- The job: keep the inner rings of two back-to-back angular contact bearings, 35 x 72 x 17, at a set distance on a 6,000 rpm spindle.
- Shaft: 35.000 to 35.006 across.
- Between the outer rings sits another spacer, 3.00 mm long.
- The bearings are made with a light preload. Their grip on the shaft raises it; this part must take that back by standing 0.008 to 0.012 mm longer than the outer spacer.
- A locknut clamps the rings and this part together. The joint must not open under 3,000 N.
- The other spacer's bore is 64, and the inner rings' faces end at about 47 across.
- Greased and sealed in; 1,000 a year.

Length is the only size that matters much here, and it must not change under the clamp. The spacer is therefore a plain ring of 100Cr6, turned from tube, hardened, and ground on its faces.

It is 3.01 mm long. The extra 0.01 holds the inner rings slightly apart, which lowers the preload of a back-to-back pair. The length is held within 0.003 either way, and pairs are picked to keep the difference within 0.002 of that 0.01.

The bore is 35.05, so it slides over the journal without gripping and sits flat against the rings. At 45 outside, with 0.3 mm chamfers, each face is flat out to 44.4 across; the bearing ring's own bore chamfer, 1.1 mm or more, keeps contact from starting before 37.2. That leaves about 460 mm². The clamp must be above 3,000 N to keep the joint shut, and even 10,000 N over that area is only 22 MPa.

The model, in build123d:

```python
"""Inner spacer."""

from math import dist
from build123d import *

BREAK = 0.3
FRONT_ID, FRONT_OD, FRONT_W = FRONT_BEARING = 35, 72, 17  # 7207
LAND_D = 45
SPACER_L = 3
SPACER_OFFSET = 0.01  # paired within 0.002: the longer inner spacer takes back the preload that the journal's grip adds
INNER_SPACER = FRONT_ID + 0.05, LAND_D, SPACER_L + SPACER_OFFSET


def chamfered(outline):
    """The (radius, z) corners of an outline, with its chamfers cut."""
    corners = [(d / 2, z) for d, z, *_ in outline]
    points = []
    for i, (r, z) in enumerate(corners):
        if len(outline[i]) == 2:
            points.append((r, z))
            continue
        for other in (corners[i - 1], corners[(i + 1) % len(corners)]):
            share = outline[i][2] / dist((r, z), other)
            points.append((r + (other[0] - r) * share, z + (other[1] - z) * share))
    return points


def section(outside, inside):
    """The half section between two outlines."""
    with BuildSketch(Plane.XZ) as sketch:
        Polygon(*chamfered(outside + inside[::-1]), align=None)
    return sketch.sketch.face()


def plain_ring(bore, outside, length, edge=BREAK):
    with BuildPart() as ring:
        revolve(section([(outside, 0, edge), (outside, length, edge)], [(bore, 0, edge), (bore, length, edge)]), Axis.Z)
    return ring.part


result = plain_ring(*INNER_SPACER)
```
